- An upright cross-frame in a drone's nose. It stiffens the hull and carries the front ends of the equipment trays.
- Datum: y left, z up from the wing plane; the frame stands square to the flight direction.
- Inside of the hull (y: bottom, top): 0: −144; ±50: −138; ±96: −116, 26; ±135: −87, 18; ±205: −45, 5. Smooth between; bonded with 0.14 mm of glue.
- A hatch opens above, within y = ±94. Leads and air hoses cross there at z = −8 to −6.
- Three tray ledges, 6 mm thick, are glued to the rear face: y = ±52 to ±116 with tops at z = −62, and y = −16 to 48 with its top at −116.
- Load: 160 N rearward at launch, shared by the ledges.
- Damp, salty air.
- 20 a year.

This is a flat piece with a curved edge, so I cut it by laser from 4 mm birch plywood and seal it. Plywood glues well to skin and ledges and weighs little.

The outline follows the hull from y = −205 to 205, 0.14 mm short for glue. Under the hatch the top is cut down to z = −18 over a width of 192 mm. That lies 10 mm below the middle of the lowest hose that crosses there.

Below, a 150 × 30 mm slot takes out weight. It lies from z = −103 to −73, between the upper ledges, which end at −68, and the lower one, which starts at −116, so every ledge keeps its full glue area. Two 34 mm holes at y = ±135 lighten the sides.

The ledges' edges offer 3 × 64 × 6 = 1,152 mm² of glue: 160 N gives 0.14 MPa.

CAD program (CadQuery, mm):

```python
"""Nose frame."""

import math
import cadquery as cq

SIDES = (1, -1)  # left, right
BOND = 0.14  # glue line
THRUST_Z = -53
BODY_ROWS = [(0, 712, -276, THRUST_Z, 121, 3, 7, 98, 6, 26),
             (40, 684, -272, THRUST_Z, 116, 3, 7, 96, 6, 24),
             (80, 618, -246, THRUST_Z, 107, 3.3, 4, 85, 6, 14),
             (125, 545, -214, THRUST_Z, 105, 3.6, 2.6, 53, 5, 5),
             (180, 478, -170, -36, 78, 4, 2.1, 36, 4, 2.4),
             (260, 416, -100, -12, 47, 4, 2, 30, 4, 2),
             (300, 393, -62, 0, 35, 4, 2, 29, 4, 2),
             (340, 370, -24, 0, 33, 4, 2, 21, 4, 2),
             (400, 337, -1, 0, 30, 4, 2, 19, 4, 2)]
BODY_EASE = 40
PLY = 4
HATCH_Y = 80
HATCH_LAP = 12
NOSE_FRAME_X = 418
DUCT_D = 34


def eased(rows, at, ease):
    """The values at a station, on straight lines between the rows whose corners are rounded over ease."""
    k = min(max(sum(row[0] <= at for row in rows), 1), len(rows) - 1)
    slopes = [[(q - p) / (b[0] - a[0]) for p, q in zip(a[1:], b[1:])] for a, b in zip(rows, rows[1:])]
    values = [v + s * (at - rows[k - 1][0]) for v, s in zip(rows[k - 1][1:], slopes[k - 1])]
    for row, before, after in zip(rows[1:], slopes, slopes[1:]):
        near = max(1 - abs(at - row[0]) / ease, 0)
        values = [v + (a - b) * ease * near**3 / 6 for v, b, a in zip(values, before, after)]
    return values


def stations(first, last, step):
    count = max(round(abs(last - first) / step), 1)
    return [first + (last - first) * k / count for k in range(count + 1)]


def body_line(y):
    return eased([(-row[0], *row[1:]) for row in BODY_ROWS[:0:-1]] + BODY_ROWS, y, BODY_EASE)


def height(line, side, x, y):
    """The inside of a skin over a point of the plan; side is 1 above the parting and -1 below."""
    nose, tail, parting, *halves = line(y)
    depth, blunt, full = halves[:3] if side > 0 else halves[3:]
    part = min(max((nose - x) / (nose - tail), 0), 1)
    return parting + side * (BOND / 2 + depth * math.sqrt(1 - (1 - part) ** blunt) * (1 - part**full))


def lifted(line, side, x, y, lift):
    rise_x, rise_y = [height(line, side, x + i / 2, y + j / 2) - height(line, side, x - i / 2, y - j / 2) for i, j in ((1, 0), (0, 1))]
    return height(line, side, x, y) + side * lift * math.sqrt(1 + rise_x**2 + rise_y**2)


def frame_web(x, half, thick=PLY, step=12):
    """An upright plate between the skins, drawn with y to the right."""
    top, bottom = [[(y, side * min(side * lifted(body_line, side, x + way * thick / 2, y, -BOND) for way in SIDES))
                    for y in stations(-half, half, step)] for side in SIDES]
    parameters = list(range(len(top)))
    return (
        cq.Workplane("XY")
        .spline(bottom, parameters=parameters)
        .lineTo(*top[-1])
        .spline(top[-2::-1], parameters=parameters, includeCurrent=True)
        .close()
        .extrude(thick)
    )


def under_hatch(top):
    return (
        cq.Workplane("XY")
        .box(2 * (HATCH_Y + HATCH_LAP + 4), 150 - top, PLY, centered=(True, False, False))
        .edges("|Z")
        .fillet(8)
        .translate((0, top, 0))
    )


frame = (
    frame_web(NOSE_FRAME_X, 205)
    .cut(under_hatch(-18))
    .pushPoints([(0, -88)])
    .slot2D(150, 30)
    .cutBlind(PLY)
    .pushPoints([(side * 135, -34) for side in SIDES])
    .circle(DUCT_D / 2)
    .cutBlind(PLY)
)

result = frame
```
